At each end of its travel, the piston of a small electric actuator needs a soft stop that can take 1.9 J, the energy of a load that has run down the whole stroke, and give less than 2 mm while doing so. Each stop is held at a shoulder where the body's 24 mm bore opens out: the space behind the shoulder is 1.5 mm long and at least 25.7 mm wide, and the piston, 23.4 mm across, must meet the stop 1.5 mm inside the bore. Four grooves, 9 mm wide and 26 mm across from floor to floor, run along the bore and cut through both shoulders. A 16 mm rod passes through the front one and a 12.5 mm shaft through the rear one. The bore is greased, and 10,000 are needed a year.

One shape can serve both ends, since the shoulders match and the 16 mm rod is the larger thing to pass. That makes 10,000 pieces a year from one mould. I choose TPU, a urethane that takes knocks and grease and can be injection moulded.

The flange is 25.5 mm across and 1.5 mm thick. It is wider than the 24 mm bore, so it is trapped without glue behind what the grooves leave of the shoulder: four lands, together about half the way round. The nose is 23.8 mm across and stands 1.5 mm into the bore, where the piston meets it. The 17.5 mm hole leaves 0.75 mm round the rod.

Nose and flange together put 3 mm of urethane in the piston's way. At the rear, where it has room to spread, I expect it to give about 1.2 mm at 1.9 J, which is to be tested. At the front it will give less, because urethane keeps its volume: between the 16 mm rod and the 25.7 mm wide space, its 705 mm³ fill all the room ahead of the piston after about 0.7 mm. From there it can only squeeze into the grooves and the gap beside the piston, and it stiffens steeply. That keeps it under 2 mm but makes a harder stop: 1.9 J in 0.7 mm is 2.7 kN on average, against 1.6 kN in 1.2 mm. The front one is therefore to be tested in a real body, round its rod. The nose's edges are rounded by 0.5 mm, and the mould parts at the flange.

The part in build123d (millimetres):

```python
"""Damper. The flange's back lies at z = 0, 1.5 mm behind the shoulder, and +z points into the bore."""

from build123d import *

BORE_D = 24
DAMPER_D, DAMPER_BORE, DAMPER_FLANGE, DAMPER_NOSE = 25.5, 17.5, 1.5, 1.5
RING_PLAY = 0.2


def steps(*stages, start=0):
    """Half section of a stepped round: (diameter, length) after one another along z."""
    points, z = [(0, start)], start
    for d, length in stages:
        points += [(d / 2, z), (d / 2, z + length)]
        z += length
    with BuildSketch(Plane.XZ) as section:
        Polygon(*points, (0, z), align=None)
    return section.sketch


with BuildPart() as damper:
    revolve(steps((DAMPER_D, DAMPER_FLANGE), (BORE_D - RING_PLAY, DAMPER_NOSE)), Axis.Z)
    Hole(DAMPER_BORE / 2)
    fillet(damper.edges().group_by(Axis.Z)[-1], 0.5)

result = damper.part
```
